A switching contact ends in a plastic nose that enters a bushing's arc tube. This part is the core that ties the nose to the copper. Datum: the copper's front end.

- Copper contact: 12.7 mm across, with a reamed hole 6.4 mm in diameter and 16 mm deep.
- Plastic nose: 12.7 mm across, reaching 51 mm ahead of the datum, moulded directly round this part. It must cover the front end.
- An arc burns along the nose each time the contact opens under 200 A, so nothing ahead of the datum may conduct.
- The nose is knocked sideways when a lineman misses the tube, and dragged lengthwise on every stroke. Neither joint may slip.
- The part has to withstand the heat of plastic moulding.

Yearly need: 100,000.

A metal core would carry the copper's voltage forward along the arc, so the pin is glass-epoxy. Pultruded rod has its fibres lengthwise, which suits sideways knocks, and it stands the moulding heat.

Ground rod of 6.35 mm fits the hole with 0.05 mm to spare. The pin is 63 mm long. It goes 15 mm into the copper, 1 mm short of the hole's full depth, and 48 mm into the nose, which leaves 3 mm of plastic over its end.

Three grooves lock it lengthwise. One, 8 mm inside the copper, receives metal staked in from outside. Two, at 33 and 42 mm ahead, fill with plastic as the nose is moulded.

Each is 3 mm wide and only 0.4 deep, so the core stays 5.55 mm across and about three quarters of the fibres run through uncut. The rod is faced and grooved on a lathe, from each end.

CAD program (OpenSCAD, mm):

```openscad
// Follower pin. The origin is at the copper's front end, and the nose lies towards +X.

$fn = 96;

PIN_D = 6.35;
PIN_L = 63;
PIN_IN = 15;
PIN_GROOVES = [-8, 33, 42];  // from the copper's front end
PIN_GROOVE_W = 3;
PIN_GROOVE_DEPTH = 0.4;

module pin() {
    rotate([0, 90, 0])
        rotate_extrude()
            difference() {
                translate([0, -PIN_IN])
                    square([PIN_D / 2, PIN_L]);
                for (x = PIN_GROOVES)
                    translate([PIN_D / 2, x])
                        square([2 * PIN_GROOVE_DEPTH, PIN_GROOVE_W], center = true);
            }
}

pin();
```
